A machine's controller board must come out sideways through a window for service, on a carrier held by two thumb nuts. The board is 170 x 110 mm, its long side parallel to the window, with six M3 fixing holes: two rows 100 mm apart, each of three holes at 80 mm.

The datum is the midpoint between two M4 studs on a flat tray, 156 mm apart along the window and 10 mm high. The board's middle lies 73 mm inward of it, and its underside must stand 8 mm above the tray. Its row of plugs faces the window. The nuts are 16 mm across. Along the wall the window reaches 92.5 mm to one side of the datum and 227.5 mm to the other; its sill is 12 mm above the tray. The yearly need is 100, for use in dry room air.

What matters here is a straight way out. The window's nearer end is 92.5 mm from the datum, so I make the plate 176 mm long, 88 mm each way. It clears the window by 4.5 mm without being shifted sideways.

It is a flat 1.5 mm aluminium sheet, laser cut to 141 x 176 mm. On three sides it stands 3 mm outside the board and guards its edges. On the window side it runs on to 10 mm beyond the studs, which gives the nuts a full seat and leaves 10 mm between them and the board.

Six 4.2 mm holes take pressed-in M3 standoffs, each 8 mm from the nearest edge or more. Their feet end level with the underside, so the plate lies flat on the tray and the board comes to its height. These holes are drilled, as the standoffs are pressed into them. The two stud holes are 5.5 mm, for easy dropping on.

The model, in CadQuery:

```python
"""Controller plate. The datum midway between the studs lies at x = 233, y = -90; the tray's top is z = 0 and the window is towards +X."""

import cadquery as cq

SLED_T, SLED_EDGE, SLED_STUD_IN, SLED_STUD_PITCH = 1.5, 243, 10, (70, 156)  # of the two pitches, this plate's studs use the second
CONTROLLER_AT = (160, -90)
CONTROLLER = (170, 110)
CONTROLLER_HOLES = (80, 100)
CLEAR = {2.5: 2.9, 3: 3.4, 4: 4.5, 5: 5.5, 6: 6.6, 8: 9, 10: 11}

CONTROLLER_STUDS = [
    (SLED_EDGE - SLED_STUD_IN, CONTROLLER_AT[1] + i * SLED_STUD_PITCH[1] / 2) for i in (-1, 1)
]


def sled(x, y, studs):
    return (
        cq.Workplane("XY")
        .moveTo((x[0] + x[1]) / 2, (y[0] + y[1]) / 2)
        .rect(x[1] - x[0], y[1] - y[0])
        .extrude(SLED_T)
        .edges("|Z")
        .fillet(4)
        .faces(">Z")
        .workplane(origin=(0, 0, SLED_T))
        .pushPoints(studs)
        .hole(CLEAR[5])
    )


controller = (
    sled(
        (CONTROLLER_AT[0] - CONTROLLER[1] / 2 - 3, SLED_EDGE),
        [CONTROLLER_AT[1] + i * (CONTROLLER[0] + 6) / 2 for i in (-1, 1)],
        CONTROLLER_STUDS,
    )
    .faces(">Z")
    .workplane(origin=(*CONTROLLER_AT, SLED_T))
    .rarray(CONTROLLER_HOLES[1], CONTROLLER_HOLES[0], 2, 3)
    .hole(4.2)
)

result = controller
```
